The lid of this carrier's electronics box is also its load deck. The customer's gear stands on it: 2,000 N, at worst on one 100 mm square foot, centred across the deck and over a stiffener.

Measure from the lid's centre, x across and y along. It rests on two rails, from x = 172 to 181 on each side, 912 long. Between them a foam gasket follows a box 330 × 880. Six M4 screws hold it at x = ±174, y = 0 and ±430. Six stiffening tubes, 38.1 wide, 15.875 high, 1.9 wall and 320 long, will be welded across its underside at y = ±67.5, ±202.5 and ±337.5. The top must stay flat for gear of any pattern. It lives outdoors; 60 are needed a year.

A flat laser-cut sheet does it, since the stiffness comes from the tubes below. I choose S235, 3.04 mm thick, which welds to the tubes and serves as their upper flange.

With the foot over one tube, each rail takes 1,000 N, and the middle sees 1,000 × (172 − 25) = 147 N m. The tube with a 135 mm strip of lid has a section modulus of about 1,310 mm³, so the stress is 112 MPa.

The other place to check is the 12 mm between the tube's end and the rail, where the sheet is alone. There 1,000 N × 12 mm on a strip about 60 wide gives 130 MPa. Both are under the 235 MPa yield.

The outline is 362 × 912, flush with the rails' outer edges, with 2 mm corners. The six holes are 5.2 for M4, which leaves room for the pull of welding. There are no other holes, so the top stays watertight and free for any gear.

CAD program (OpenSCAD, mm):

```openscad
// Lid.

$fn = 96;

LID_T = 3.04;
BOX_W = 330;
BOX_Y0 = 190;
BOX_Y1 = 1070;
RIM = 16;
BOX_LENGTH = BOX_Y1 - BOX_Y0;
LID_W = BOX_W + 2 * RIM;
LID_LENGTH = BOX_LENGTH + 2 * RIM;
LID_R = 2;
LID_SCREWS = [for (sx = [-1, 1], k = [-1, 0, 1]) [sx * 174, k * 430]];
LID_HOLE = 5.2;

module rounded_rectangle(w, l, r) {
    offset(r = r)
        square([w - 2 * r, l - 2 * r], center = true);
}

linear_extrude(height = LID_T)
    difference() {
        rounded_rectangle(LID_W, LID_LENGTH, LID_R);
        for (p = LID_SCREWS)
            translate(p)
                circle(d = LID_HOLE);
    }
```
